- Side wall of a drone's battery box. It carries the door and braces the posts that hold up the box floor.
- Datum: x along the wall from the box's middle, front negative; z up from the floor.
- Floor and ceiling are plates 2 mm thick and 138 mm apart. Each has slots, 19 x 1.2 mm, at x = ±32 and ±92.
- Three posts stand against the inner face at x = -111, 0 and 120.75, with M2.5 threads at z = 29 and 109.
- Two butt hinges lie on the inner face. Their upright pin is at x = -124.75, inside a 3.5 mm knuckle. M2 screws sit at x = -118.65, z = 33, 49, 86 and 102.
- The door weighs under 100 g and is worked by hand. Two toggle latches at its far edge, at z = 41 and 94, hold it shut. Each pulls it away from this wall, square to the wall's face, with about 50 N, which the hinges take.
- Packs inside need cooling air. Dry outdoor use, 200 a year.

Bracing works in the wall's own plane and the door is light. The shut latches bend the wall most: each hinge pin pulls the front edge inward with about 50 N, 11 mm ahead of the front post's edge, which makes 550 N·mm. Over the 25 mm length of a hinge leaf, 1 mm sheet has a section modulus of 25 x 1² / 6 = 4.17 mm³, so the stress is about 132 MPa. Carbon-epoxy sheet bears some 500 MPa, so 1 mm is enough (stock class phenolic laminate). One routing set-up cuts everything.

The wall runs from x = -122.5 to 126.5. Its front edge stops 2.25 mm from the hinge pin, which leaves 0.5 mm beside the knuckle. The hinge holes, 2.4 mm across, still keep 2.65 mm of material to that edge.

Four tapered tabs above and four below locate the wall in the plates, with 1.1 mm radius reliefs at their roots so the long edges seat. Six 2.9 mm holes take the post screws, which make wall and posts one braced panel.

For air there are six upright slots, 100 x 8 mm, at 32 mm pitch. The strip between the middle two is 24 mm wide and carries the centre post's screws.

The model, in FreeCAD:

```python
"""Hinge side, drawn flat: x along the wall from the box's middle, y the height above the floor, z from the outer face inward."""

import FreeCAD as App
import Part
from FreeCAD import Vector

CLEAR = {2: 2.4, 2.5: 2.9, 3: 3.4, 4: 4.3}  # clearance holes, ISO 273; M4 of the fine series
PLATE_T = 2
WALL_T = 1
TAB_L = 18
TAB_TAPER = 1
TAB_RELIEF_R = 1.1
BOX_H, BOX_HALF_W, BOX_HALF_L = 138, 89, 126.5  # inside faces of the sides, and of the door
REAR_X = 124
BOX_TABS = (-92, -32, 32, 92)
VENT_W, VENT_PITCH, VENT_COUNT, VENT_Z0, VENT_Z1 = 8, 32, 6, 18, 118
BOX_POST_W = 5.5  # square; the floor hangs on the posts, and the walls are screwed to them
BOX_POST_X = (-111, 0, REAR_X - (WALL_T + BOX_POST_W) / 2)
SIDE_SCREW_Z = (29, 109)
FITTING_Z = (41, 94)  # hinges and latches above the box floor
BUTT_K = 3.5
BUTT_HOLE_X = 6.1
BUTT_HOLE_Y = 8
DOOR_AXIS = Vector(-BOX_HALF_L + BUTT_K / 2, BOX_HALF_W - BUTT_K / 2, 0)
BUTT_GAP = 2.25  # from the pin to the edge of the door and of the side


def tabbed_wall(x0, x1, height, tabs):
    """A wall's outline from y = 0 up, with tapered tabs for the plates above and below and reliefs at their roots."""
    h = TAB_L / 2
    r = TAB_RELIEF_R
    edges = []
    # counterclockwise: d is the way along x, and also the way into the wall along y
    for y, d, start, end in ((0, 1, x0, x1), (height, -1, x1, x0)):
        p = Vector(start, y, 0)
        for x in sorted(tabs, reverse=d < 0):
            relief = [Vector(x - d * (h + 2 * r), y, 0), Vector(x - d * (h + r), y + d * r, 0), Vector(x - d * h, y, 0)]
            tab = [
                relief[2],
                Vector(x - d * h, y - d * (PLATE_T - TAB_TAPER), 0),
                Vector(x - d * (h - TAB_TAPER), y - d * PLATE_T, 0),
                Vector(x + d * (h - TAB_TAPER), y - d * PLATE_T, 0),
                Vector(x + d * h, y - d * (PLATE_T - TAB_TAPER), 0),
                Vector(x + d * h, y, 0),
            ]
            relief_2 = [tab[-1], Vector(x + d * (h + r), y + d * r, 0), Vector(x + d * (h + 2 * r), y, 0)]
            edges.append(Part.LineSegment(p, relief[0]).toShape())
            edges.append(Part.Arc(*relief).toShape())
            edges += Part.makePolygon(tab).Edges
            edges.append(Part.Arc(*relief_2).toShape())
            p = relief_2[2]
        edges += Part.makePolygon([p, Vector(end, y, 0), Vector(end, height - y, 0)]).Edges
    return Part.Face(Part.Wire(edges))


def vent(x):
    """An upright slot through the wall."""
    r = VENT_W / 2
    y0, y1 = VENT_Z0 + r, VENT_Z1 - r
    a, b = Vector(x - r, y0, 0), Vector(x + r, y0, 0)
    c, d = Vector(x + r, y1, 0), Vector(x - r, y1, 0)
    outline = Part.Wire([
        Part.Arc(a, Vector(x, VENT_Z0, 0), b).toShape(),
        Part.LineSegment(b, c).toShape(),
        Part.Arc(c, Vector(x, VENT_Z1, 0), d).toShape(),
        Part.LineSegment(d, a).toShape(),
    ])
    outline.translate(Vector(0, 0, -1))
    return Part.Face(outline).extrude(Vector(0, 0, WALL_T + 2))


def hole(x, y, diameter):
    return Part.makeCylinder(diameter / 2, WALL_T + 2, Vector(x, y, -1))


def box_side(front):
    side = tabbed_wall(front, BOX_HALF_L, BOX_H, BOX_TABS).extrude(Vector(0, 0, WALL_T))
    cuts = [vent((i - (VENT_COUNT - 1) / 2) * VENT_PITCH) for i in range(VENT_COUNT)]
    cuts += [hole(x, z, CLEAR[2.5]) for x in BOX_POST_X for z in SIDE_SCREW_Z]
    return side.cut(cuts)


side = box_side(DOOR_AXIS.x + BUTT_GAP)
side = side.cut([hole(DOOR_AXIS.x + BUTT_HOLE_X, z + j * BUTT_HOLE_Y, CLEAR[2]) for z in FITTING_Z for j in (1, -1)])

result = side
Part.show(result)
```
